A linear axis is open along its top so that its carriages can carry tooling. This part closes the middle, between two long slots. Heights z are from the axis's base, y from mid-width.

- It spans 375 mm between two end blocks and is held nowhere else. M4 screws come through them at y ±13.5, z 44.5, and reach about 10 mm in.
- Carriage lands, 10 mm wide and centred at y ±33, travel beside it.
- Sealing strips, 14 × 1 mm, are centred at y ±33 with their undersides at z 45.5. It must guide their inner edges.
- The carriages pass below. Their tops reach z 45.5 within y ±8, z 40.2 from y 10.5 to 16.5, and z 43 from y 19.3 outwards.
- Its top lies level with the frame, at z 49, and has a place for a label.
- Dry indoor use; 1,500 a year.

The section is the same over all 375 mm, so I extrude it in 6063-T6, saw it, face it to length and tap the ends.

It is 55 mm wide, which leaves 0.5 mm to the lands. A groove along each edge, 2.2 mm high, overlaps the strip by 1.5 mm and lets it slide freely.

The roof is 2.5 mm thick, 2.2 mm under the label, and its underside clears the carriages' middle by 1 mm. That is too thin for an M4 thread, so two ribs hang from it round the screw ports. They end at z 40.9, 0.7 mm above the carriages' troughs. Each port is extruded at tap size, 3.3 mm, and slit along its underside, so the die needs no closed hollow. The threads run 13 mm in from each end.

A recess 26 mm wide and 0.3 mm deep keeps the label below the top face.

The model, in OpenSCAD:

```openscad
// Centre cover.

$fn = 96;

LENGTH = 375;
HEIGHT = 49;
END = LENGTH / 2;
THREAD_EDGE = 0.2;
CORE = 3.3;
LAND_Y = 33;  // centre line of the lands and strips
// the grooves for the strip's edges
GROOVE_Z0 = 45.2;
GROOVE_Z1 = 47.4;
GROOVE_HALF = 7.7;
LIP_Z = 44;  // underside of the cover's lips
PORT_SLIT = 0.55;  // a screw port's opening, as a share of its diameter
COVER_W = 55;
COVER_T = 2.5;  // thickness of the roof, beside the label
LABEL_W = 26;
LABEL_DEPTH = 0.3;
COVER_SCREW_Y = 13.5;
COVER_SCREW_Z = 44.5;
COVER_BOSS_D = 7.2;
COVER_THREAD = 13;
BOTH = [1, -1];
eps = 0.01;

function toward(p, q) = let (d = [q[0] - p[0], q[1] - p[1]]) d / norm(d);

// The points of a right-angled corner p = (across, up, radius), between its neighbours.
function corner(before, p, after) =
    let (r = p[2], u = toward(p, before), v = toward(p, after), steps = $fn / 4)
    r == 0
        ? [[p[0], p[1]]]
        : [for (k = [0:steps])
            let (a = 90 * k / steps)
            [p[0], p[1]] + r * (u + v - cos(a) * v - sin(a) * u)];

// A section that is symmetric about its upright axis, from the corners (across, up, radius) of one half.
module symmetric(half) {
    corners = concat(half, [
        for (i = [len(half) - 1:-1:0])
            if (half[i][0] != 0) [-half[i][0], half[i][1], half[i][2]]
    ]);
    n = len(corners);
    polygon([
        for (i = [0:n - 1])
            each corner(corners[(i + n - 1) % n], corners[i], corners[(i + 1) % n])
    ]);
}

// An extruded screw port with its slit, which opens downward.
module screw_port(d, reach) {
    circle(d = d);
    translate([-PORT_SLIT * d / 2, -reach])
        square([PORT_SLIT * d, reach]);
}

// What a hole takes out below z = 0. lead: its chamfer.
module hole(d, depth, lead) {
    r = d / 2;
    rotate_extrude()
        polygon([
            [0, eps], [r + lead, eps], [r + lead, 0], [r, -lead],
            [r, -depth], [0, -depth]
        ]);
}

module cover_section() {
    edge = COVER_W / 2;
    groove_y = LAND_Y - GROOVE_HALF;
    under = HEIGHT - COVER_T;
    boss_out = COVER_SCREW_Y + COVER_BOSS_D / 2;
    boss_in = COVER_SCREW_Y - COVER_BOSS_D / 2;
    boss_z = COVER_SCREW_Z - COVER_BOSS_D / 2;
    half = [
        [0, under, 0], [boss_in, under, 1], [boss_in, boss_z, 3.5],
        [boss_out, boss_z, 3.5], [boss_out, under, 1],
        [groove_y - 1.8, under, 1], [groove_y - 1.8, LIP_Z, 1], [edge, LIP_Z, 0.4],
        [edge, GROOVE_Z0, 0.4], [groove_y, GROOVE_Z0, 0.4],
        [groove_y, GROOVE_Z1, 0.4], [edge, GROOVE_Z1, 0.4], [edge, HEIGHT, 0.4],
        [LABEL_W / 2 + LABEL_DEPTH, HEIGHT, 0],
        [LABEL_W / 2, HEIGHT - LABEL_DEPTH, 0], [0, HEIGHT - LABEL_DEPTH, 0]
    ];
    difference() {
        symmetric(half);
        for (s = BOTH)
            translate([s * COVER_SCREW_Y, COVER_SCREW_Z])
                screw_port(CORE, COVER_BOSS_D);
    }
}

module cover() {
    difference() {
        rotate([90, 0, 90])
            linear_extrude(height = LENGTH, center = true)
                cover_section();
        for (way = BOTH, s = BOTH)
            translate([way * END, s * COVER_SCREW_Y, COVER_SCREW_Z])
                rotate([0, way * 90, 0])
                    hole(4, COVER_THREAD, THREAD_EDGE);
    }
}

cover();
```
